Wanted: the part that holds a small motor square on the end of a quadcopter's boom. The datum is where the motor's axis crosses the boom's; up is towards the propeller.
- Motor: can 7.0 mm in diameter, from −14.2 to +2.8, with a nose 2.5 mm in diameter and 0.6 high on top. It goes in from below and must be replaceable.
- Propeller hub: underside at +4.2.
- Boom: 2.5 mm square, its end 5.3 from the motor's axis.
- A cap covers the motor's lower end. Its tongue, 1.2 wide and 0.8 thick, rises on the boom side to −2.5, with its outer face 5.5 from the axis. A barb stands out 0.7 there, catching at −3.65.
- Two 0.5 mm leads pass from the cap to the boom's underside and are laid in from the side.
- Loads: 0.25 N thrust, 1.2 mN m torque, and up to 60 N upward when a propeller is pulled off.
- 400,000 a year.

Thrust and propeller removal both pull the motor upward, so the cage is closed above the can by a floor 0.8 mm thick with a hole for the nose. At 60 N the shear round it is 60 / (π × 6.92 × 0.8) = 3.4 MPa. The cage grips the can in a 6.92 mm bore from −4.9 upward, which holds it against torque and keeps it square.

PA6 suits the press fit and the snapping barb. The part is injection moulded in halves that draw sideways, with slides for the bore and the boom's socket. Windows between the three ribs are drafted for that draw.

The boom is glued 5.7 mm deep in a 2.62 mm square socket, with a gusset beneath. The cap's barb catches in a window with 0.2 mm of play. A small side-opening hook with a 1.0 mm gap takes the leads under the socket.

The model, in CadQuery:

```python
"""Motor mount. Ribbed cage over the motor's upper half, with the socket for the boom."""

import math
import cadquery as cq

DRAFT = 1.0
BOOM_W = 2.5
GLUE_GAP = 0.12
CLIP_L = 2.2
CLIP_T = 0.8
CLIP_GAP = 1.0
MOTOR_D, MOTOR_L, MOTOR_Z, MOTOR_GRIP = 7, 17, -14.2, 0.08
NOSE_D = 2.5
POD_FLOOR, POD_ROUND, WINDOW_X = 0.8, 1.2, (-2.3, 2.5)
MOUNT_D, MOUNT_BOTTOM, MOUNT_SLOTS, MOUNT_GROOVE = 9.6, -4.9, ((-3.3, -1.9), (-0.1, 1.3)), 0.4
SPINE_W = 2.8
SPINE_X = 5.5
LATCH_W = 1.2
LATCH_Z = -3.65
LATCH_H = 1.15
BARB = 0.7
LATCH_PLAY = 0.2
BOOM_SOCKET_W, BOOM_SOCKET_X, BOOM_END_X, GUSSET = 4.2, 11, 5.3, 3


def tan(angle):
    return math.tan(math.radians(angle))


def prism(base, length, width, height, draft=DRAFT):
    """A drafted block of length by width on the workplane base that narrows over height."""
    less = 2 * abs(height) * tan(draft)
    return (
        base.rect(length, width)
        .workplane(offset=height)
        .rect(length - less, width - less)
        .loft(ruled=True)
    )


def window(low, high):
    """A slot through both sides of a motor's cage, drafted from the middle."""
    base = cq.Workplane("XZ", origin=(sum(WINDOW_X) / 2, 0, (low + high) / 2))
    side = prism(base, WINDOW_X[1] - WINDOW_X[0], high - low - 0.1, MOUNT_D / 2 + 1, -DRAFT)
    return side.mirror("XZ", union=True)


def mount_bore():
    """The seat of the motor's upper half, the hole for its nose and the way of the cap's tongue."""
    r, top = (MOTOR_D - MOTOR_GRIP) / 2, MOTOR_Z + MOTOR_L
    seat = (
        cq.Workplane("XZ")
        .polyline([(0, MOUNT_BOTTOM), (r + 0.35, MOUNT_BOTTOM), (r, MOUNT_BOTTOM + 0.35), (r, top), (NOSE_D / 2 + 0.2, top),
                   (NOSE_D / 2 + 0.2, top + POD_FLOOR), (0, top + POD_FLOOR)])
        .close()
        .revolve(360, (0, 0, 0), (0, 1, 0))
    )
    tongue = prism(
        cq.Workplane("XY", origin=(-SPINE_X / 2, 0, MOUNT_BOTTOM)),
        SPINE_X + LATCH_PLAY, LATCH_W + 0.3, LATCH_Z + LATCH_H + LATCH_PLAY - MOUNT_BOTTOM, DRAFT / 2,
    )
    return seat.union(tongue)


def mount_socket():
    end = cq.Workplane("YZ", origin=(-BOOM_SOCKET_X, 0, 0))
    socket = end.rect(BOOM_W + GLUE_GAP, BOOM_W + GLUE_GAP).extrude(BOOM_SOCKET_X - BOOM_END_X)
    lead_in = (
        cq.Workplane("YZ", origin=(-BOOM_SOCKET_X, 0, 0))
        .rect(BOOM_W + GLUE_GAP + 0.6, BOOM_W + GLUE_GAP + 0.6)
        .extrude(0.3, taper=45)
    )
    return socket.union(lead_in)


r, top, half = MOUNT_D / 2, MOTOR_Z + MOTOR_L + POD_FLOOR, BOOM_SOCKET_W / 2
mount = (
    cq.Workplane("XY", origin=(0, 0, MOUNT_BOTTOM))
    .circle(r)
    .extrude(top - MOUNT_BOTTOM)
    .faces(">Z")
    .edges()
    .fillet(POD_ROUND)
)
for low, high in MOUNT_SLOTS:
    groove = (                                                      # grooves between the ribs
        cq.Workplane("XY", origin=(0, 0, low - 0.1))
        .circle(r + 1)
        .circle(r - MOUNT_GROOVE)
        .extrude(high - low + 0.2)
    )
    mount = mount.cut(groove).cut(window(low, high))

gusset = (
    cq.Workplane("XZ")
    .polyline([(-3, MOUNT_BOTTOM), (-SPINE_X - 1, MOUNT_BOTTOM), (-SPINE_X - GUSSET, -half), (-3, -half)])
    .close()
    .extrude(SPINE_W / 2, both=True)
)
boom_block = (
    cq.Workplane("XY")
    .box(BOOM_SOCKET_X - 3, BOOM_SOCKET_W, BOOM_SOCKET_W, centered=(False, True, True))
    .translate((-BOOM_SOCKET_X, 0, 0))
)
hook = (                                                            # hook that takes the leads from the side
    cq.Workplane("YZ", origin=(-BOOM_SOCKET_X, half, -half))
    .polyline([(-half - CLIP_T / 2, 0), (-half - CLIP_T / 2, -CLIP_GAP - CLIP_T), (0, -CLIP_GAP - CLIP_T),
               (0, -CLIP_GAP), (-half + CLIP_T / 2, -CLIP_GAP), (-half + CLIP_T / 2, 0)])
    .close()
    .extrude(CLIP_L * 2 / 3)
)
barb_window = (                                                     # window for the cap's barb
    cq.Workplane("XY")
    .box(BARB + LATCH_PLAY, SPINE_W, LATCH_H + 2 * LATCH_PLAY, centered=(False, True, False))
    .translate((-SPINE_X - BARB - LATCH_PLAY, 0, LATCH_Z - LATCH_PLAY))
)

result = (
    mount.union(gusset)
    .union(boom_block)
    .union(hook)
    .cut(barb_window)
    .cut(mount_bore())
    .cut(mount_socket())
)
```
